Landing gear for a 63.5 kg spraying drone flown by renters; one of these goes on each side.

Datum: the ground under the craft's centre, x to the side, y rearward, z up.
- It fits two sockets, front and rear. Each has a 25.2 mm bore, 34 deep, that starts at (159.5, ±189, 463) and runs 45 degrees downward, heading 75 degrees from the x axis toward its own end of the craft.
- An M4 bolt crosses each socket level, 18 mm along the bore.
- Four M4 screws hold each socket to the craft. The two bores diverge, so the sockets are unscrewed and put on the tube's ends before it goes up.
- Touchdown: 930 N a leg, with 280 N sideways in any direction. No permanent bend.
- It should stand steady on rough ground and leave the rear open for a battery 117 mm wide.
- It is replaced as one piece, by a yard hand.
- 600 a year.

One continuous tube joins both sockets without a weld that could crack, and is swapped as one piece. The bore sets it at 25 mm outside.

The drifting landing sets the wall. With the sole 254 mm out, the load at mid-sole bends the tube at the socket's mouth with 930 x 0.09 + 280 x 0.44 = 207 N m. A 2.5 mm wall has a section modulus of 906 mm³, so 228 MPa against 240 for 6061-T6. A 2 mm wall would reach 269. With the load at the sole's inner end even the 2.5 mm wall reaches 244 there, and more just below the leg's upper bend: 930 x 0.187 + 280 x 0.293 = 256 N m, or 283 MPa, reckoned for the leg alone, without the arch's help. So a 2.5 mm wall would miss the touchdown by 18% and might stay bent. The wall is therefore 4 mm, whose 1206 mm³ bring this down to 212 MPa, for 0.39 kg more a skid. That tube still needs testing.

Each leg runs out and down to a flat sole. Between front and rear soles the tube arches, with 61 mm under it, so a stone or ridge in the middle doesn't rock the craft. 

All ten bends have a 50 mm radius, so one bending die makes them. The tube is bent in the T4 temper, then aged to T6. A 4.5 mm hole crosses each end, and powder coat protects it. The last 34 mm of each end are masked and go in greased, since the coat would fill the 0.2 mm of play in the bore.

The model, in OpenSCAD:

```openscad
// Skid.

$fn = 96;

SIDES = [1, -1];
CLEAR_4 = 4.5;  // clearance hole
SKID_D = 25;
SKID_WALL = 4;
SKID_BEND = 50;  // the leg's upper bend sets the wall
LEG_TOP = [159.5, 189, 463];
LEG_HEADING = 75;
LEG_DROP = 45;
LEG_L = 213;
SKID = [[236, 336, 84], [254, 259, SKID_D / 2], [254, 139, SKID_D / 2], [240, 48, 74]];  // heel, sole from and to, arch
LEG_BOLT = 18;

TUBE_FN = 48;  // facets around the tube
BEND_STEP = 6;  // most degrees of a bend to one facet

leg_way = [cos(LEG_DROP) * cos(LEG_HEADING), cos(LEG_DROP) * sin(LEG_HEADING), -sin(LEG_DROP)];

// Centre line of the skid on the +x side, from the front leg's top to the rear one's.
rear = concat([LEG_TOP, LEG_TOP + leg_way * LEG_L], SKID);
corners = concat(
    [for (p = rear) [p[0], -p[1], p[2]]],
    [for (i = [len(rear) - 1 : -1 : 0]) rear[i]]
);
last = len(corners) - 1;

function unit(v) = v / norm(v);

// Turns v about the unit vector k.
function spin(v, k, a) = v * cos(a) + cross(k, v) * sin(a) + k * (k * v) * (1 - cos(a));

// Direction of the straight that leaves corner i, and the axis and angle of the bend there.
function way(i) = unit(corners[i + 1] - corners[i]);
function axis(i) = unit(cross(way(i - 1), way(i)));
function turn(i) = acos(way(i - 1) * way(i));

// Square to the straight that leaves corner i, carried along the tube without twist.
function side(i) = i == 0
    ? unit(cross([0, 0, 1], way(0)))
    : spin(side(i - 1), axis(i), turn(i));

// Sections through the bend at corner i, each as centre, direction and side.
function bend(i) =
    let (
        w = way(i - 1),
        u = side(i - 1),
        k = axis(i),
        a = turn(i),
        n = ceil(a / BEND_STEP),
        arm = cross(w, k) * SKID_BEND,
        centre = corners[i] - w * SKID_BEND * tan(a / 2) - arm
    )
    [for (j = [0 : n])
        let (b = a * j / n)
        [centre + spin(arm, k, b), spin(w, k, b), spin(u, k, b)]];

// A round tube along the centre line.
module tube(d, wall) {
    sections = concat(
        [[corners[0], way(0), side(0)]],
        [for (i = [1 : last - 1]) for (s = bend(i)) s],
        [[corners[last], way(last - 1), side(last - 1)]]
    );
    n = TUBE_FN;
    end = len(sections) - 1;
    inner = len(sections) * n;  // the bore's points follow the outer ones

    points = [
        for (r = [d / 2, d / 2 - wall])
            for (s = sections)
                let (v = cross(s[1], s[2]))
                for (j = [0 : n - 1])
                    s[0] + r * (s[2] * cos(360 * j / n) + v * sin(360 * j / n))
    ];

    quads = concat(
        [for (s = [0 : end - 1]) for (j = [0 : n - 1])
            let (a = s * n + j, b = s * n + (j + 1) % n)
            [a, a + n, b + n, b]],
        [for (s = [0 : end - 1]) for (j = [0 : n - 1])
            let (a = inner + s * n + j, b = inner + s * n + (j + 1) % n)
            [a, b, b + n, a + n]],
        [for (j = [0 : n - 1])
            let (a = j, b = (j + 1) % n)
            [a, b, inner + b, inner + a]],
        [for (j = [0 : n - 1])
            let (a = end * n + j, b = end * n + (j + 1) % n)
            [a, inner + a, inner + b, b]]
    );

    polyhedron(
        points = points,
        faces = [for (q = quads) for (t = [[q[0], q[1], q[2]], [q[0], q[2], q[3]]]) t],
        convexity = 10
    );
}

// At the two ends of the skid on the +x side: x outward along the leg in plan, z up.
module leg_places() {
    for (s = SIDES)
        translate([LEG_TOP[0], s * LEG_TOP[1], LEG_TOP[2]])
            rotate([0, 0, s * LEG_HEADING])
                children();
}

// the cross bolt
module leg_eye() {
    translate([LEG_BOLT * cos(LEG_DROP), 0, -LEG_BOLT * sin(LEG_DROP)])
        rotate([-90, 0, 0])
            cylinder(d = CLEAR_4, h = 2 * SKID_D, center = true, $fn = 48);
}

module skid() {
    difference() {
        tube(SKID_D, SKID_WALL);
        leg_places() leg_eye();
    }
}

skid();
```
